Two of these paddles, on opposite sides of a 15 mm shaft of stainless steel 304, keep filler from settling in a resin tank. The shaft turns at 40 rpm and ends 8 mm above the tank's floor. The floor is flat out to 25 mm radius, then rises 30 mm by 100 mm radius. Probe tips stand at 108 mm radius, and resin may be 420 mm deep. Peak torque is 19 N m, shared by the pair. The floor is heated from below, so resin must be moved there without scraping. Yearly need: 240 paddles.

Filler settles on the heated floor, so the paddle's lower edge copies it: level near the shaft, then rising at 0.4. Welded 2 mm above the shaft's end, it sweeps 10 mm over the floor all along.

The shape is an open gate, 90 mm wide and 285 mm high, with bars 25 mm wide. Where the foot slopes, the 25 mm is measured upright, which leaves 23.2 mm square across. The opening lets resin through, so the drag stays lower than with a full plate. The tip runs at 97.5 mm radius, 10.5 mm inside the probes.

It is laser-cut from 3 mm stainless steel 304, which matches the shaft for welding, and needs no bends. At 9.5 N m a blade, the two bars bend at the shaft with about 4.3 N m each. Over 25 x 3² / 6 = 37.5 mm³ that gives about 115 MPa, below yield. One blade jammed alone would take double and bend. The free corners have 8 mm radii.

The model, in FreeCAD:

```python
"""Stirrer blade. A gate whose foot follows the tank's cone.

x = 0 is the edge welded to the shaft, 7.5 mm from its axis; y points up, from 10 mm above the tank's floor.
"""

import FreeCAD as App
import Part
from FreeCAD import Vector

RESIN = dict(y=365, d=244, top=1090, rim=284, cone=200)
CONE_H = 30
CONE_FLAT = 50
SHAFT_D = 15
BLADE_W = 90
BLADE_H = 285
BLADE_BAR = 25
BLADE_T = 3

slope, knee, inner = 2 * CONE_H / (RESIN["cone"] - CONE_FLAT), (CONE_FLAT - SHAFT_D) / 2, BLADE_W - BLADE_BAR
points = [(0, 0), (knee, 0), (BLADE_W, slope * (BLADE_W - knee)), (BLADE_W, BLADE_H), (0, BLADE_H), (0, BLADE_H - BLADE_BAR), (inner, BLADE_H - BLADE_BAR),
          (inner, BLADE_BAR + slope * (inner - knee)), (knee, BLADE_BAR), (0, BLADE_BAR)]
outline = Part.makePolygon([Vector(x, y, 0) for x, y in points + points[:1]])
blade = Part.Face(outline).extrude(Vector(0, 0, BLADE_T))
corners = [e for e in blade.Edges if abs(e.CenterOfMass.z - BLADE_T / 2) < 0.01 and e.CenterOfMass.x > 1]

result = blade.makeFillet(8, corners)
Part.show(result)
```
